- Job: side member of a welded cabinet frame; carries one guide track of a moving bridge. The same part serves left and right.
- Datum: outer face, top face, mid-length.
- Ends: weld to two 50 mm square legs, 1197 mm apart, outer faces flush.
- Top: a guide bed is bolted down with M5 in two rows, 49.5 and 110.5 mm in from the outer face. Five stations, 216 mm apart, the middle one 37.5 mm to the rear.
- Top, at both ends: pulley pads are welded on, 48.5 to 118.5 mm in from the outer face. From the tube's end, the front one is 180 mm long and the rear one 105 mm.
- Outer face, 25 mm below the top: M5 panel screws at ±180 and ±540 mm, M5 panel studs at ±360 mm.
- Load: up to 310 N of bridge weight at mid-length; the track should sag less than 0.2 mm.
- Indoors, painted after welding. 240 a year.

The width follows from what stands on top. The pads reach 118.5 mm in from the outer face, so a 120 mm wide section carries both pads and bolt rows on one face. I take 120 × 50 × 3 mm hollow section in S235, sawn square to 1197 mm and welded between the legs.

With a second moment of area of 430,000 mm⁴, 310 N at mid-length sags it 310 × 1197³/(48 × 210,000 × 430,000) = 0.12 mm, even with free ends.

A 3 mm wall is thin for an M5 thread and its inside can't be reached, so every fixing gets a rivet nut in a 7 mm hole. These go in after painting.

The bolt stations sit 37.5 mm off the middle, so a tube turned round for the other side would miss them. I drill both patterns, 20 holes in the top, of which each side uses ten. One drilling jig and one stock item then serve both sides.

Two of the spare holes, 129 mm from the front end, fall under the front pad. The outer one sticks out 2.5 mm past the pad's edge, where an unbroken weld would run into it. So I leave 20 mm of that weld out, from 119 to 139 mm from the front end; the other 160 mm of that edge is welded.

The model, in FreeCAD:

```python
"""Track tube. The origin is the tube's centre: the outer face lies at x = 60 and the top at z = 25.
On the cabinet's right side +y is the rear; for the left side the tube is turned round."""

import FreeCAD as App
import Part
from FreeCAD import Vector

UP = Vector(0, 0, 1)
RIGHT = Vector(1, 0, 0)
SIDES = (-1, 1)

RIVET_NUT = {4: 6, 5: 7}
HALF_W = 1000
HALF_D = 650
SHEET = 1.5
IN_X, IN_Y = HALF_W - SHEET, HALF_D - SHEET
TUBE = 50
WALL = 3
TRACK_TUBE = 120
TUBE_R = 2
SPAN_Y = IN_Y - TUBE
TUBE_X = IN_X - TRACK_TUBE / 2
SIDE_SCREWS = [Vector(TRACK_TUBE / 2, y, 0) for y in (-540, -180, 180, 540)]
SIDE_STUDS = [Vector(TRACK_TUBE / 2, s * 360, 0) for s in SIDES]
TRACK_X = 915
Y_RANGE = (-230, 475)
SHOE_Y = -85
BED_Y = SHOE_Y + sum(Y_RANGE) / 2
AT_BEDS = [Vector(TRACK_X - TUBE_X, s * BED_Y, TUBE / 2) for s in SIDES]  # each with its shoulder outward
BED_FEET = [Vector(x, 216 * k, 0) for x in (-27, 34) for k in range(-2, 3)]


def bores(seats, way, d, deep):
    """Drills that enter at the seats, against way."""
    return [Part.makeCylinder(d / 2, deep, p, way * -1) for p in seats]


def rounded_bar(w, h, r):
    """A bar along y with rounded long edges."""
    bar = Part.makeBox(w, 2 * SPAN_Y, h, Vector(-w / 2, -SPAN_Y, -h / 2))
    return bar.makeFillet(r, [e for e in bar.Edges if e.BoundBox.YLength > SPAN_Y])


def make_track_tube():
    outer = rounded_bar(TRACK_TUBE, TUBE, WALL + TUBE_R)
    inner = rounded_bar(TRACK_TUBE - 2 * WALL, TUBE - 2 * WALL, TUBE_R)
    tube = outer.cut(inner)
    holes = bores(SIDE_SCREWS + SIDE_STUDS, RIGHT, RIVET_NUT[5], WALL)
    # The weld on the front pad's outer edge has a gap of 20 at the spare hole, 129 from the front end
    for bed in AT_BEDS:  # drilled for either side
        holes += bores([bed + foot for foot in BED_FEET], UP, RIVET_NUT[5], WALL)
    return tube.cut(holes).removeSplitter()


result = make_track_tube()
Part.show(result)
```
